100,000 earth contacts a year are needed for a 32 A industrial plug. Each joins the socket's earth sleeve to a stranded copper conductor of 2.5 to 6 mm², fitted on site with a screwdriver. Distances are from the plastic boss that stops the contact moving forward.
- Socket sleeve: takes an 8 mm round pin, whose tip must be 62 mm ahead.
- Boss: 8.2 mm bore, opening to 8.5 mm at the stop face, 12 mm outside.
- Carrier: seat floor 20 mm behind, 10.3 mm across, with a flat 4.15 mm from the axis over the last 1.7 mm.
- Driver access: from the flat's side only, through a slot 12.5 mm wide. A plastic skirt blocks the first 0.7 mm behind the stop.
- Axial force: 40 N either way.
- The conductor comes in from behind, on the axis.

Pin and terminal can be one piece of free-cutting brass, turned from 10 mm bar, which saves a joint in the earth path. The front is turned to 8 mm with a rounded tip. The step up to the 10 mm barrel is the forward stop.

The wire bore is 4.4 mm across and 17.5 mm deep, with a 5.6 mm mouth for the strands. Two M4 holes enter from the flat's side, 6 and 14.5 mm from the barrel's end. Their 8.5 mm spacing clears two 8 mm screw heads, and the front one lies 4.8 mm behind the skirt, so its head clears too.

A 4 mm screw in a 4.4 mm bore leaves 0.2 mm on each side, too little for a strand to escape. The tapping drill stops 0.8 mm short of the far wall, which stays round for the strands to bed in. A flat 1 mm deep keys the barrel in its seat.

The model, in FreeCAD:

```python
"""Earth pin. A contact pin; behind it a terminal barrel with a flat and two tapped holes toward +x.

z runs forward from the barrel's wire end, so the boss that stops the pin lies at z = 20.
RIM, BOSS_END and BARREL_END are heights from the seam between the plug's two housings."""

from math import radians, sqrt, tan

import FreeCAD as App
import Part
from FreeCAD import Vector

EDGE = 0.3
SHROUD_L = 45
EARTH_D = 8
TIP_R = 2.2
FLANGE_T = 3.5
RIM = FLANGE_T + SHROUD_L
BOSS_END = -13.5
BARREL_R, BARREL_L, WIRE_DEPTH = 5, 20, 17.5
WIRE_D, WIRE_MOUTH_D = 4.4, 5.6  # no strand passes between screw and bore
DRILL_TIP = WIRE_DEPTH + WIRE_D / 2 / tan(radians(70))
FLAT_L, FLAT_DEPTH = 2, 1
SCREW_D = 4
SCREW_PITCH = 0.7
SCREW_ZS = (6, 14.5)
TAP_DRILL, TAP_DRILL_END = SCREW_D - SCREW_PITCH, -1.4  # the bore's far side stays round, and the screws press the strands into it
TAP_END = TAP_DRILL_END + 1.5 * SCREW_PITCH
BARREL_END = BOSS_END - BARREL_L
PIN_L = RIM - BARREL_END  # level with the rim of the plug's shroud; the phase pins end 1 mm short of it, so earth makes first and breaks last

# Half section as (r, z), from the rounded tip's inner end round to its outer end
points = [(EARTH_D / 2 - TIP_R, PIN_L), (0, PIN_L),
          (0, DRILL_TIP), (WIRE_D / 2, WIRE_DEPTH), (WIRE_D / 2, (WIRE_MOUTH_D - WIRE_D) / 2), (WIRE_MOUTH_D / 2, 0),
          (BARREL_R - EDGE, 0), (BARREL_R, EDGE), (BARREL_R, BARREL_L - EDGE), (BARREL_R - EDGE, BARREL_L),
          (EARTH_D / 2, BARREL_L), (EARTH_D / 2, PIN_L - TIP_R)]
outline = [Vector(r, 0, z) for r, z in points]
inset = TIP_R * (1 - sqrt(0.5))
tip = Part.Arc(outline[-1], Vector(EARTH_D / 2 - inset, 0, PIN_L - inset), outline[0])
profile = Part.Face(Part.Wire(Part.makePolygon(outline).Edges + [tip.toShape()]))
pin = profile.revolve(Vector(0, 0, 0), Vector(0, 0, 1), 360)

# The cutters run out past the barrel
pin = pin.cut(Part.makeBox(BARREL_R, 2 * BARREL_R, FLAT_L, Vector(BARREL_R - FLAT_DEPTH, -BARREL_R, 0)))
for hole, x in ((TAP_DRILL, TAP_DRILL_END), (SCREW_D, TAP_END)):
    for z in SCREW_ZS:
        pin = pin.cut(Part.makeCylinder(hole / 2, 2 * BARREL_R, Vector(x, 0, z), Vector(1, 0, 0)))

result = pin.removeSplitter()
Part.show(result)
```
